Design the outer race of a linear ball bushing for an 8 mm shaft; we need 100,000 a year. From its front face, a flange with a 14.98 mm bore covers the first 5 mm; it is pressed on and copper brazed, and the two are then hardened and ground as one. The rest of the race enters a 15 H7 bore or stands free. The body must be square to the flange's rear face within 0.03 mm. Overall length: 50 mm at most.

Two ball cages, 21.3 mm long, are centred 11.8 and 33.2 mm from the front. Each has four loaded rows of 2 mm balls touching a 12 mm circle, four return lobes 13.04 mm across (radius 2.92 mm) set 30.5° away, and four keys 0.84 mm wide, 12.44 mm over, midway between lobes. At each end a split ring (13.5 mm free, 0.4 mm thick) sits against the cage, 1.5 mm in, with a 13.6 mm seal bead outside it. The load is 700 N at mid-length, any direction; one ball may bear 47.4 N.

The balls roll straight on this part, so it is 100Cr6, hardened to about 60 HRC and ground. It is turned from tube.

- Two track lengths of 16.5 mm hold 8.25 balls each on average: 2 x 8.25 x 47.4 = 782 N over one track. Each end falls away 0.015 mm over 0.6 mm, then ramps out to the 12.7 mm bore.
- Return grooves, 13.2 mm across, and keyways 1 mm wide give the cage 0.08 mm of play a side. They run out of both mouths so that they can be broached.
- A groove 13.3 x 1.3 mm at each end takes ring and bead together, both slightly squeezed.
- A neck 0.15 mm deep behind the flange lets the grinding wheel run out. It is the weakest section: 700 N x 17 mm over 109 mm³ is 109 MPa, with the bore counted as 13.2 mm all round.
- The tail has a 0.6 mm radius to lead it into the plate.

The part in build123d (millimetres):

```python
"""Sleeve, with its mid-length at z = 0 and its front face at z = 22.5."""

from math import atan2, degrees, sqrt
from build123d import *

SHAFT_D = 8  # LM8 rod, g6 or h6, which belongs to the machine
BODY_D = 15  # goes into an LM8 seat, H7
LENGTH = 45
TAIL_R = 0.6
EDGE = 0.1  # edge break at the mouths and on each side of the seam in the flange's face
NECK_DEPTH = 0.15  # run-out for the grinding wheel behind the flange
NECK_R = 1.5
NECK_GAP = 0.5  # from the flange's seat to the neck's middle
MOUTH_D = 12.7  # the bore keeps this size beyond the ramps of the tracks
MOUTH_L = 0.35
MOUTH_LEAD = 0.2
END_GROOVE_D = 13.3  # takes the ring and the seal's bead
END_GROOVE_W = 1.3
RETURN_D = 13.2  # over the four return grooves, which run out through the mouths
RETURN_GROOVE_R = 3
TRACK_L = 16.5  # 2 x 8.25 balls at 47.4 N each (ISO 14728-2) bear 780 N on one track
CROWN = 0.015  # ground into each end of a track, so that a ball takes up its load gently
CROWN_L = 0.6
RAMP_L = 0.6  # leads the balls and the retainer in
KEYWAY_W = 1
KEYWAY_DEPTH = 0.3
KEYWAY_CORNER = 0.15
FLANGE_T = 5
BALL_D = 2
CIRCUITS = 4
TURN_R = 1.4
RETURN_LIFT = 0.5
LOAD_R = (SHAFT_D + BALL_D) / 2
OVAL_Y = ((LOAD_R + RETURN_LIFT) ** 2 - LOAD_R ** 2) / (4 * TURN_R)
OVAL_H = sqrt(LOAD_R ** 2 - (OVAL_Y - TURN_R) ** 2)
RETURN_ANGLE = degrees(atan2(OVAL_Y + TURN_R, OVAL_H))
KEY_ANGLE = RETURN_ANGLE + 180 / CIRCUITS  # midway between the grooves: a retainer works either way round
TRACK_D = SHAFT_D + 2 * BALL_D
RETAINER_L = 21.3
END_FLOAT = 0.1  # between the two
END_Z = LENGTH / 2
SEAT_Z = END_Z - FLANGE_T
GROOVE_Z = END_Z - MOUTH_L - END_GROOVE_W
SET_Z = (RETAINER_L + END_FLOAT) / 2
TRACK_FROM, TRACK_TO = SET_Z - TRACK_L / 2, SET_Z + TRACK_L / 2
TRACK = [(TRACK_D / 2 + CROWN, TRACK_FROM - CROWN_L), (TRACK_D / 2, TRACK_FROM),
         (TRACK_D / 2, TRACK_TO), (TRACK_D / 2 + CROWN, TRACK_TO + CROWN_L)]
RAMP_FROM, RAMP_TO = TRACK_FROM - CROWN_L - RAMP_L, TRACK_TO + CROWN_L + RAMP_L


def return_grooves(play=0):
    """Section of the sleeve's return grooves and, with play, of the retainer's lobes that lie in them."""
    with BuildSketch() as grooves:
        with PolarLocations(RETURN_D / 2 - RETURN_GROOVE_R, CIRCUITS, RETURN_ANGLE):
            Circle(RETURN_GROOVE_R - play)
    return grooves.sketch


def broached_section():
    with BuildSketch() as section:
        add(return_grooves())
        with PolarLocations(0, CIRCUITS // 2, KEY_ANGLE, 180):
            RectangleRounded(TRACK_D + 2 * KEYWAY_DEPTH, KEYWAY_W, KEYWAY_CORNER)
    return section.sketch


mouth, groove = MOUTH_D / 2, END_GROOVE_D / 2
with BuildPart() as sleeve:
    with BuildSketch(Plane.XZ) as wall:
        with BuildLine():
            Polyline((BODY_D / 2, 0), (mouth, 0), (mouth, RAMP_FROM), *TRACK, (mouth, RAMP_TO), (mouth, GROOVE_Z),
                     (groove, GROOVE_Z), (groove, END_Z - MOUTH_L), (mouth, END_Z - MOUTH_L),
                     (mouth, END_Z - MOUTH_LEAD), (mouth + EDGE, END_Z), (BODY_D / 2, END_Z), close=True)
        make_face()
        mirror(about=Plane.XZ)
        tail, front = wall.vertices().group_by(Axis.X)[-1].sort_by(Axis.Y)
        fillet(tail, TAIL_R)
        chamfer(front, EDGE)
        with Locations((BODY_D / 2 - NECK_DEPTH + NECK_R, SEAT_Z - NECK_GAP)):
            Circle(NECK_R, mode=Mode.SUBTRACT)
    revolve(axis=Axis.Z)
    extrude(broached_section(), amount=END_Z, both=True, mode=Mode.SUBTRACT)

result = sleeve.part
```
